Each slot of a servo motor's stator needs insulation between copper and steel: 18 a motor, 54,000 a year.

Radii are from the motor's axis. The slot starts at 40 mm, where it is 7.6 mm wide, and its flanks open at 10° each side. They run into a round bottom of 5.83 mm radius centred at 52 mm. The stack is 110 mm long, and its sheets may be out of line by up to 0.15 mm.

The slot holds 36 turns of enamelled 1.4 mm wire, fed from a 560 V amplifier. A separate cap will close the slot at its narrow end and lap inside your part. The winding may reach 145 °C and is impregnated with resin.

The copper must be kept off the slot's walls and off the sharp edges at the stack's ends, and every tenth of a millimetre of insulation costs room for wire.

I use polyester film 0.3 mm thick, faced with aramid paper for the heat. It is cut flat on a steel-rule die and formed hot to a U that follows the slot. The outside stays 0.15 mm clear of the nominal slot all round, so a sheet that sits out of line doesn't scrape it during insertion.

The U is open toward the bore, where the cap closes it. Its legs run right up to the narrow end, to 40.15 mm radius, and give the cap the longest possible lap.

The length is 116 mm, so a 3 mm cuff stands out at each end and keeps the wire away from the end sheets as it turns out of the slot.

The model, in CadQuery:

```python
"""Slot liner. Origin: on the motor's axis, at its front end."""

import cadquery as cq
from math import cos, radians, sin, tan

DRAFT = 2
SHEET = 0.5
SHEETS = 220
STACK = SHEET * SHEETS
SLOTS = 18
TOOTH = 6.4
SLOT_FRONT = 40
SLOT_CENTRE = 52
SLOT_PITCH = 360 / SLOTS
SLOT_R = SLOT_CENTRE * sin(radians(SLOT_PITCH / 2)) - TOOTH / 2
LINER_T, LINER_CUFF = 0.3, 3
STAGGER = 0.15                      # room round the liner for the sheets' offsets in the stack
LINER_L = STACK + 2 * LINER_CUFF


def slope(length, angle=DRAFT):
    return length * tan(radians(angle))


def polar(radius, angle, z=0):
    return cq.Vector(radius * cos(radians(angle)), radius * sin(radians(angle)), z)


def slot_shape(inset, front):
    """A round-bottomed slot on +X between parallel teeth, made smaller by inset and cut off at x = front."""
    radius, flank = SLOT_R - inset, SLOT_PITCH / 2
    touch = cq.Vector(SLOT_CENTRE, 0, 0) + polar(radius, 90 + flank)
    mouth = touch.y - slope(touch.x - front, flank)
    return (
        cq.Workplane("XY")
        .moveTo(touch.x, -touch.y)
        .lineTo(front, -mouth)
        .lineTo(front, mouth)
        .lineTo(touch.x, touch.y)
        .threePointArc((SLOT_CENTRE + radius, 0), (touch.x, -touch.y))
        .close()
    )


liner = (
    slot_shape(STAGGER, SLOT_FRONT + STAGGER).extrude(LINER_L)
    .cut(slot_shape(STAGGER + LINER_T, SLOT_FRONT).extrude(LINER_L))
)

result = liner
```
